- Half the length of a control surface on a drone. Two in line make an aileron, an elevator or a rudder, and the same part must serve for all of them.
- Datum: the hinge axis, at one end of the part.
- Length: 272 mm, between bearings. The two halves stand 6 mm apart, with a bearing between them.
- A 4 mm metal rod runs right through on the hinge axis and is bonded in.
- A 3 mm pin, parallel to the rod and 25 mm behind it, enters each end by 5 mm. It brings the torque in from a horn, or passes it to the next half.
- The surface carries on a wedge-shaped tail section that narrows by 6.3° on each side and ends 55 mm behind the axis.
- Torque: up to 2 N m. Travel: ±25°.
- Outdoors, in sun. 240 a year.

One symmetrical section lets the same part fit left, right and upright, so 240 a year come from one drawing. I sinter it in PA12, which allows a hollow body with no seam. Bare PA12 grows brittle in sun, so it is painted grey.

The nose is a 6.5 mm radius about the hinge, so the gap ahead of it stays the same as the surface turns. From there the sides taper at 6.3° to a trailing edge about 0.9 mm thick.

Two cavities leave a 0.9 mm wall. They stop 42 mm behind the axis, where the wedge becomes too thin to hollow. A 2 mm web in the middle supports the walls. The ends are solid for 5 mm, because the pins push there: 2 N m at 25 mm is 80 N, on 3 x 5 mm of nylon, or about 5 MPa. That holds at the horn, whose metal keeps its pin square. The pin between two halves spans 6 mm and can tilt: half the torque is 40 N, 5.5 mm from the middle of its seat, so the nylon's edge bears 40 / 15 x (1 + 6 x 5.5 / 5), or about 20 MPa. PA12 yields at about 45 MPa, and at roughly half that when hot from the sun, so at full torque this pin has little to spare beyond what the bonded rod takes.

The rod's hole is 4.2 mm and the pin's 3.2 mm, both for glue. A 6 mm hole along the whole length lets the loose powder out.

The model, in OpenSCAD:

```openscad
// Vane. Half of an aileron, elevator or rudder.

$fn = 96;

GLUE = 0.2;
WEDGE_ANGLE = 6.3;
VANE = 272;
VANE_CHORD = 55;
VANE_R = 6.5;
VANE_WALL = 0.9;
ROD_D = 4;
DRIVE_PIN = 25;
eps = 0.01;

function polar(r, a) = [r * cos(a), r * sin(a)];

// Lies in XY: the section of a control surface, with its hinge at the origin.
module vane_section(wall = 0, end = VANE_CHORD) {
    r = VANE_R - wall;
    heel = polar(r, 90 - WEDGE_ANGLE);
    high = heel[1] - (end - heel[0]) * tan(WEDGE_ANGLE);
    steps = $fn / 2;
    sweep = 180 + 2 * WEDGE_ANGLE;
    polygon([
        for (i = [0 : steps]) polar(r, 90 - WEDGE_ANGLE + sweep * i / steps),
        [end, -high],
        [end, high]
    ]);
}

module vane() {
    rotate([90, 0, 90])
        difference() {
            linear_extrude(VANE) vane_section();
            for (x = [5, VANE / 2 + 1])
                translate([0, 0, x])
                    linear_extrude(VANE / 2 - 6) vane_section(VANE_WALL, 42);
            for (hole = [[0, ROD_D + GLUE], [DRIVE_PIN, 3 + GLUE], [12, 6]])
                translate([hole[0], 0, -eps])
                    cylinder(d = hole[1], h = VANE + 2 * eps);
        }
}

vane();
```
